We need the tie that holds a shop press's two uprights at the right distance, down at floor level.

It joins two upright end plates whose inner faces are 590.3 mm apart. Each plate stands on the floor, 72 mm wide and 40 mm high. On its inner face are two M10 nuts with 20 mm washers, centred 25 mm above the floor and 21 mm either side of the middle. A socket must reach them after the tie is in place.

Long shafts hang down through the press table above, so keep the tie below 30 mm. The main pressing force does not pass through it; allow for a 450 N sideways push on the frame. It gets damp and is swept and kicked. Volume is 3,000 a year.

A push of 450 N is almost nothing, so the shape is settled by the nuts and the height. I saw a plain S235 angle, 28.6 x 28.6 x 3 mm, to 590.3 mm and weld it between the end plates. It has no holes and needs no tooling. Its section of 162 mm² sees about 3 MPa.

The angle lies like a roof, with its ridge up and both edges on the floor. That makes it 22.3 mm high, well under the hanging shafts, and a foot on it presses it against the floor instead of bending it.

The sloping sides also fall away from the nuts. They pass 16.7 mm from the bolt centres, which leaves 6.7 mm beyond the washers for a socket. The weldment is powder coated.

The model, in build123d:

```python
"""Spreader, drawn with its ridge on the X axis, its middle at the origin and its sides towards +Y and +Z.

In the press it is turned by -135 degrees about X, so that the ridge is up, 22.3 mm above the floor.
"""

from build123d import *

POST_X = 303
POST_WEB = 4.8
SPREADER_W, SPREADER_WALL = 28.575, 3
TAB_T = 3.04
SPREADER_L = 2 * (POST_X - POST_WEB - TAB_T)


def angle(width, wall):
    with BuildSketch() as section:
        Rectangle(width, wall, align=Align.MIN)
        Rectangle(wall, width, align=Align.MIN)
    return section.sketch


with BuildPart() as spreader:
    with BuildSketch(Plane.YZ):
        add(angle(SPREADER_W, SPREADER_WALL))
    extrude(amount=SPREADER_L / 2, both=True)

result = spreader.part
```
